Upper bearing plate for a tiny wing drive. It lies on a frame and holds the top ends of the shafts in line with their lower bearings.

Positions in mm from the drive's swing axis, x outward, y aft:

- Pressed bushes, 2.0 outside: (5, 13.5), (9.5, −2.8), (9.5, 2.8)
- Pressed bush, 3.0 outside: (12.46, 11.22)
- Axle shank, 1.6: (14.87, −8.17)
- Locating dowels, 1.2: (17.4, 0.2), (13.5, 19.5)
- Screws, 1.0: (5.4, −5.8), (10.9, 19.7)

Above the frame's top face, a gear hub runs at 0.85 and two pinions at 1.1, with bush flanges of 0.25 under the pinions. The worst load is 17 N in the plane of the plate, at (9.5, −2.8), reversing 24 times a second.

A craft has a right and a left drive, mirror images of each other. Twenty plates a year; the craft weighs 22 g, so keep them light.

What matters is the distance between the seats, so the plate is a truss with bars running straight from seat to seat. It is milled from 0.8 mm phenolic laminate, which is stiff and light. All the holes are drilled and reamed in the same set-up as the outline, so their spacing doesn't depend on re-clamping.

The bars are 1.5 mm wide. If one bar took the whole 17 N, it would see 17 / (1.5 x 0.8) = 14 MPa. Each hole keeps a rim of 0.9 mm, and inside corners have a 0.9 mm radius for a small cutter.

At 0.8 mm the plate stays 0.05 mm under the gear hub, and the bush flanges fit below the pinions.

Both dowel holes are countersunk on both faces. The plate can therefore be turned over, and one form serves the right and the left drive.

CAD program (CadQuery, mm):

```python
"""Retainer. Upper bearing plate: a truss from seat to seat, located by two dowels."""

from math import cos, radians, sin
import cadquery as cq


def polar(radius, angle, centre=(0, 0)):
    return (centre[0] + radius * cos(radians(angle)), centre[1] + radius * sin(radians(angle)))


MILLED_R = 0.9  # inside corners of milled pieces
FINE_LEAD_IN = 0.15  # a bore under 2.5 takes the fine one, and its pin brings the rest
MODULE = 0.3
PINION_TEETH = 9
WHEEL_TEETH = 43
CENTRES = MODULE * (PINION_TEETH + WHEEL_TEETH) / 2
STROKE_MODULE = 0.4
ROCKER_TEETH = 24
WING_TEETH = 14
AXLE_THREAD = 1.6
PIVOT_X, PIVOT_Y = 9.5, STROKE_MODULE * WING_TEETH / 2
FRONT_PIVOT = (PIVOT_X, -PIVOT_Y)
REAR_PIVOT = (PIVOT_X, PIVOT_Y)
MOTOR_AT = (5, 5.7)
IDLER_AT = polar(CENTRES, 90, MOTOR_AT)
CRANK_AT = polar(CENTRES, -17, IDLER_AT)
ROCKER_AT = polar(STROKE_MODULE * (ROCKER_TEETH + WING_TEETH) / 2, -45, FRONT_PIVOT)
SCREWS_AT = [(5.4, -5.8), (10.9, 19.7)]
LID_DOWELS_AT = [(17.4, 0.2), (13.5, 19.5)]
LID_DOWEL_D = 1.2
RETAINER_BAR_W, RETAINER_RIM = 1.5, 0.9
RETAINER_T = 0.8
BUSH_D = 2.0
CRANK_BUSH_D = 3.0


def grown(points, radius):
    """A polygon, widened all round by radius."""
    return cq.Workplane("XY").polyline(points).close().offset2D(radius).extrude(RETAINER_T)


def discs(places, radius):
    return cq.Workplane("XY").pushPoints(places).circle(radius).extrude(RETAINER_T)


def eased(body, radius):
    """The body with its outline offset by radius and back, which rounds the corners."""
    return (
        body.faces(">Z").wires().toPending()
        .offset2D(radius)
        .offset2D(-radius)
        .extrude(-RETAINER_T, combine=False)
    )


RETAINER_HOLES = {BUSH_D: [IDLER_AT, FRONT_PIVOT, REAR_PIVOT], CRANK_BUSH_D: [CRANK_AT], LID_DOWEL_D: LID_DOWELS_AT, AXLE_THREAD: [ROCKER_AT]}

(front_screw, rear_screw), (side_dowel, rear_dowel) = SCREWS_AT, LID_DOWELS_AT
rim = [front_screw, ROCKER_AT, side_dowel, CRANK_AT, rear_dowel, rear_screw, IDLER_AT, REAR_PIVOT, FRONT_PIVOT]
bays = [[FRONT_PIVOT, ROCKER_AT, side_dowel], [FRONT_PIVOT, side_dowel, REAR_PIVOT], [REAR_PIVOT, side_dowel, CRANK_AT], [REAR_PIVOT, CRANK_AT, IDLER_AT],
        [IDLER_AT, CRANK_AT, rear_dowel, rear_screw]]
seats = [discs(places, diameter / 2 + RETAINER_RIM) for diameter, places in RETAINER_HOLES.items()]

# outline, with the seats standing out of it
plate = grown(rim, RETAINER_BAR_W / 2)
for seat in seats:
    plate = plate.union(seat)
plate = eased(plate, MILLED_R)

# openings between the bars, clear of the seats
for bay in bays:
    opening = grown(bay, -RETAINER_BAR_W / 2)
    for seat in seats:
        opening = opening.cut(seat)
    plate = plate.cut(eased(opening, -MILLED_R))

for diameter, places in RETAINER_HOLES.items():
    plate = plate.cut(discs(places, diameter / 2))

# lead-ins of the dowel bores, the smallest circles on the plate
plate = plate.edges(cq.selectors.RadiusNthSelector(0)).chamfer(FINE_LEAD_IN)

result = plate
```
